When a chair stands in the middle of a two-panel bus ramp, the panels press together above their joint, and this part leads that push into the inner panel's side barrier. Taking the joint line and the middle of the deck plate as datum, a steel stop block 16 mm long stands against the joint, from 23 to 57 mm up, and brings 14 kN towards the bus at 40 mm up. The barrier is 6 mm aluminium, yielding at 160 MPa, with its top at 57 mm and a 2 mm spacer on its outer face; a moving link passes just outside and below, so nothing may hang lower than 22 mm up to 161 mm from the joint, a limit that rises to 26 mm at 204 mm. Salt spray reaches it, and the yearly need is 1600, two to a ramp.

A push of 14 kN has to spread from one steel block into soft aluminium. The part is an 8 mm plate of S355, cut flat, welded to the stop and then zinc plated. Behind the stop its section is 8 × 34 mm, so the push gives 51 MPa, or 68 at the first hole.

Five holes take M6 screws through the barrier. Each screw passes on 2.8 kN, which bears on the 6 mm aluminium at 78 MPa, half its yield. The holes are 8.2 mm, to fit nuts with 8 mm necks that centre the plate.

They alternate between 33 and 47 mm up, which spreads the load over the barrier's height and leaves 5.9 mm of steel outside each hole in the full section. The lower edge stays at 23 mm, clear of the link. Towards the bus the plate tapers and ends in R5 corners, as less load is left to carry there and the stowed link stands higher.

CAD program (CadQuery, mm):

```python
"""Rear stiffener. x runs away from the bus, with the joint line at x = 714; z runs up from the middle of the deck plate."""

import cadquery as cq

BARRIER = 57
JOINT = 714
BOLT_PITCH = 40.5
HIGH_ROW = 47
LOW_ROW = 33
REAR_BOLTS = [(522 + i * BOLT_PITCH, LOW_ROW if i % 2 else HIGH_ROW) for i in range(5)]
STIFFENER = 8
STIFFENER_Z = 23
STOP = 16
REAR_STIFFENER = [(510, BARRIER), (510, 39), (553, STIFFENER_Z), (JOINT - STOP, STIFFENER_Z), (JOINT - STOP, BARRIER)]
NECK_D = 8

result = (
    cq.Workplane("XZ")
    .polyline(REAR_STIFFENER)
    .close()
    .pushPoints(REAR_BOLTS)
    .circle((NECK_D + 0.2) / 2)
    .extrude(STIFFENER / 2, both=True)
    .edges("|Y")
    .edges("<X")
    .fillet(5)
)
```
